We screw a motion sensor board to the flat plastic plate of a small quadcopter, and it must not sit directly on the plate: soldered wire ends stick out 0.5 mm below it. I need the spacer that goes round each of its two screws.

The screws are M3 with 5.6 mm heads, through 3.2 mm holes in the board. From each hole's centre to the nearest board edges is 3.4 mm; stay inside those. The M3 x 5 screw must still reach the end of its nut, through 1 mm of board, 1.2 mm of plate and a nut pocket 1.8 mm deep. The only load is the screw's clamping. Indoor use; 100 a year.

The screw's length fixes the thickness: 5 - 1 - 1.2 - 1.8 = 1 mm. That holds the wire ends 0.5 mm off the plate.

The outside is 6 mm, a little more than the 5.6 mm screw head, so the board is clamped over the head's full width and the spacer stays 0.4 mm inside the board's edge. The 3.3 mm bore slips over the M3 thread.

PETG doesn't conduct, so it can touch the board's tracks. A flat ring prints in a few layers without supports, and 100 a year don't justify any tool.

The model, in FreeCAD:

```python
"""IMU washer."""

import FreeCAD as App
import Part
from FreeCAD import Vector

WASHER_D, WASHER_BORE, WASHER_T = 6, 3.3, 1

washer = Part.makeCylinder(WASHER_D / 2, WASHER_T)
washer = washer.cut(Part.makeCylinder(WASHER_BORE / 2, WASHER_T))

result = washer
Part.show(result)
```
